Under the trolley of a palletizer, a tool flange turns on a crossed roller bearing. I need the housing that holds the bearing's outer ring.

Datum: the trolley plate's underside and the wrist axis. The plate is 15 mm thick with a 70 H7 bore. A reducer's pilot enters that bore 3 mm from above, and the bearing must run true to it. The turning flange, 125 mm across, has its top face 19 mm below the plate. The bearing is 35 × 95 × 15 mm. Its outer ring has eight holes for M4 × 25 screws on an 83 mm circle, and its inner ring is 66 mm across outside. The plate has eight M4 threads on the same 83 mm circle, the first 22.5° off the boom's line. A 30 mm shaft passes on upward.

The tool and carton weigh 42 kg; hard braking tilts them with about 170 N m. One per machine, 60 a year.

Nineteen millimetres of height must hold a 15 mm bearing. That leaves 3 mm for the housing's floor and 1 mm of air above the flange, so the housing is 18 mm high.

It is turned from C45, 116 mm across, with 10.5 mm of wall round the 95 mm seat. A spigot 5 mm high fits the plate's 70 mm bore with 0.02 mm of play. Since the reducer sits in the same bore, both share one centre.

A thin floor is enough because the screws go through ring and floor into the plate. The tilting moment loads the worst of them with 4 × 170 / (8 × 0.083) = 1.0 kN, which M4 carries. The floor is only squeezed.

A 73 mm relief, 0.5 mm deeper than the seat, keeps the turning inner ring off the floor. The 56 mm bore lets the shaft through.

The model, in FreeCAD:

```python
"""Wrist housing. z = 0 is its lower face; the trolley plate's underside is at z = 18."""

import math
import FreeCAD as App
import Part
from FreeCAD import Vector


def polar(radius, angle):
    return (radius * math.cos(math.radians(angle)), radius * math.sin(math.radians(angle)))


def bolt_circle(diameter, count, start=0):
    return [polar(diameter / 2, start + k * 360 / count) for k in range(count)]


CLEAR = {3: 3.4, 4: 4.5, 5: 5.5, 6: 6.6, 8: 9, 10: 11, 12: 13.5, 16: 17.5}  # ISO 273, medium
LEAD_IN = 0.5  # chamfer on the seat, the spigot and the lower rim
SLIP = 0.02  # the spigot is this much under the plate's H7 bore
WORM_PILOT = 70
HUB_D = 116
HUB_H = 18
HUB_BORE, HUB_SPIGOT, HUB_RELIEF = 56, 5, 73
WRIST_BEARING = (35, 95, 15)
OUTER_SCREWS = bolt_circle(83, 8, 22.5)


def holes(points, diameter, depth):
    return [Part.makeCylinder(diameter / 2, depth, Vector(x, y, 0)) for x, y in points]


def seat_bore(diameter, depth):
    """A bored seat, here the bearing's, with its lead-in."""
    lead_in = Part.makeCone(diameter / 2 + LEAD_IN, diameter / 2, LEAD_IN)
    return drum(diameter, 0, depth).fuse(lead_in)


def drum(diameter, start, end):
    return Part.makeCylinder(diameter / 2, end - start, Vector(0, 0, start))


def rims(part, diameter, *heights):
    """The round edges of that diameter at those heights."""
    rounds = [e for e in part.Edges if isinstance(e.Curve, Part.Circle)]
    return [e for e in rounds if abs(2 * e.Curve.Radius - diameter) < 0.1 and any(abs(e.Curve.Center.z - z) < 0.01 for z in heights)]


housing = drum(HUB_D, 0, HUB_H)
housing = housing.fuse(drum(WORM_PILOT - SLIP, HUB_H, HUB_H + HUB_SPIGOT)).removeSplitter()
housing = housing.makeChamfer(LEAD_IN, rims(housing, HUB_D, 0) + rims(housing, WORM_PILOT, HUB_H + HUB_SPIGOT))
housing = housing.cut(drum(HUB_BORE, 0, HUB_H + HUB_SPIGOT))
housing = housing.cut(drum(HUB_RELIEF, 0, WRIST_BEARING[2] + LEAD_IN))  # clears the inner ring
housing = housing.cut(seat_bore(*WRIST_BEARING[1:]))
housing = housing.cut(holes(OUTER_SCREWS, CLEAR[4], HUB_H))

result = housing.removeSplitter()
Part.show(result)
```
